The sample lies in this pan while a moisture analyzer weighs and dries it. Buyers also use the trade's foil pans, 90 mm across and 7 deep, in the same holder; this one is supplied with the instrument and is washed and used again.
- Three wire supports carry it from below. Their tips rise round it: the inner faces stand 42.1 mm from the axis at the pan's bottom and about 45 at 5 mm up, and end 6 mm up.
- A lifting frame, open to 49 mm from the axis, takes it from below.
- It holds a 5 g feed sample in a thin, even layer, and up to 110 g of denser goods.
- Up to 199 °C under a lamp; it should warm quickly and weigh under 15 g.
- Contact with feed, water and ethanol.
- 3,000 a year, with a simple tool at most.

Foil would fit the holder but not the sink. I take aluminium 1050 sheet of 0.4 mm, which survives washing, conducts heat quickly to the sample and keeps the pan near 8 g. A round blank is drawn in one stroke and trimmed, so one punch and die are enough.

The outside follows the foil pan: 90 mm over the rim and 7 deep. The bottom is 83 mm across. 5 g of feed at 0.6 g/cm³ covers it about 1.5 mm deep, thin enough to dry evenly.

The wall leans out by 2 mm over its height, which lets the pan leave the punch and keeps it inside the support tips. The rim turns outward above those tips and stiffens the edge. The outer radius is 1.3 mm at the bottom and 1 under the rim, gentle enough for soft sheet of this thickness.

The model, in CadQuery:

```python
"""Pan."""

import cadquery as cq

PAN_D = 90
PAN_FLAT = 83
PAN_HIGH = 7
PAN_T = 0.4


def pan_form(inset=0):
    """The pan's outer face, or its inner one, as a solid that runs out past the rim."""
    wall = inset * 0.85
    rim = PAN_HIGH - PAN_T + inset
    foot = (PAN_FLAT / 2 - wall, inset)
    lip = (PAN_D / 2 - 1.5 - wall, rim)
    profile = (
        cq.Sketch()
        .polygon([(0, inset), foot, lip, (60, rim), (60, 20), (0, 20), (0, inset)])
        .vertices(cq.selectors.NearestToPointSelector((*foot, 0)))
        .fillet(1.3 - inset)
        .reset()
        .vertices(cq.selectors.NearestToPointSelector((*lip, 0)))
        .fillet(1 + inset)
        .reset()
    )
    return cq.Workplane("XZ").placeSketch(profile).revolve(360, (0, 0, 0), (0, 1, 0))


result = (
    pan_form()
    .cut(pan_form(PAN_T))
    .intersect(cq.Workplane("XY").cylinder(3 * PAN_HIGH, PAN_D / 2))
)
```
